This upright shaft carries a turning toy figure above a foot disc that stands still on the floor. Heights are from its lower end.

- The disc's hub, bored 2.98 mm, grips it up to 8.5 mm.
- The figure's housing turns round it in two plain bearings, bored 3.12 mm, at 35.3 to 38.6 mm and 55.1 to 57.9 mm.
- A clutch hub, bored 2.98 mm, grips it from 50.6 to 54.6 mm. The hub's sleeve, 5.1 mm outside and 3.3 mm inside, ends at 40.0 mm and must stand on something solid there. So must a coil spring 6.7 mm across.

A child's push on the head comes down that sleeve with 90 N. If the child leans, the load can move out to the disc's rim, 25 mm off the axis. Both grips carry up to 60 mN m. Indoor use, greased. We need 100,000 a year.

The lean decides this part. 90 N at 25 mm is 2,250 N mm, and a 3 mm shaft has a section modulus of 2.65 mm³, so it sees 850 MPa. Plain soft wire would stay bent. I use boron steel 23MnB4, hardened and tempered to 33 HRC, which yields at about 940 MPa.

The sleeve and the spring stand on a collar 6.8 mm across and 1.2 mm thick, with its top at 40.0 mm. Its underside stays 0.2 mm above the lower bearing, so it doesn't rub. Cold heading upsets the collar from the wire itself, with nothing to turn off and no second piece to fix.

The shaft is knurled only where disc and clutch hub grip it, and the bearing lengths stay smooth. It is 58.6 mm long, 0.7 mm past the upper bearing. Both ends are tapered to lead into the bores.

The part in build123d (millimetres):

```python
"""Output shaft. The knurls under disc and clutch hub are drawn plain."""

from build123d import *

DISC_T = 1.6
DISC_RECESS = [(16.2, 0), (13.2, 4), (10.6, 4), (10.2, 5.3), (8, 5.3), (6.8, 6.3)]  # r, z
SHAFT_D = 3
SHAFT_Z, SHAFT_TOP = DISC_RECESS[-1][1] + DISC_T, 66.5
SHAFT_COLLAR_Z, SHAFT_COLLAR = 46.7, (6.8, 1.2)


def shaft_profile(d, z0, z1, collar=()):
    """(r, z) from the axis round to the axis; collar: its underside, diameter and thickness."""
    r, ring = d / 2, []
    if collar:
        z, wide, thick = collar
        ring = [(r, z), (wide / 2, z), (wide / 2, z + thick), (r, z + thick)]
    foot = [(0, z0), *ring[1:]] if collar and collar[0] == z0 else [(0, z0), (r - 0.2, z0), (r, z0 + 0.3), *ring]
    return [*foot, (r, z1 - 0.3), (r - 0.2, z1), (0, z1)]


OUTPUT_SHAFT = shaft_profile(SHAFT_D, 0, SHAFT_TOP - SHAFT_Z, (SHAFT_COLLAR_Z - SHAFT_Z, *SHAFT_COLLAR))
profile = OUTPUT_SHAFT

with BuildPart() as piece:
    with BuildSketch(Plane.XZ):
        Polygon(*profile, align=None)
    revolve(axis=Axis.Z)

result = piece.part
```
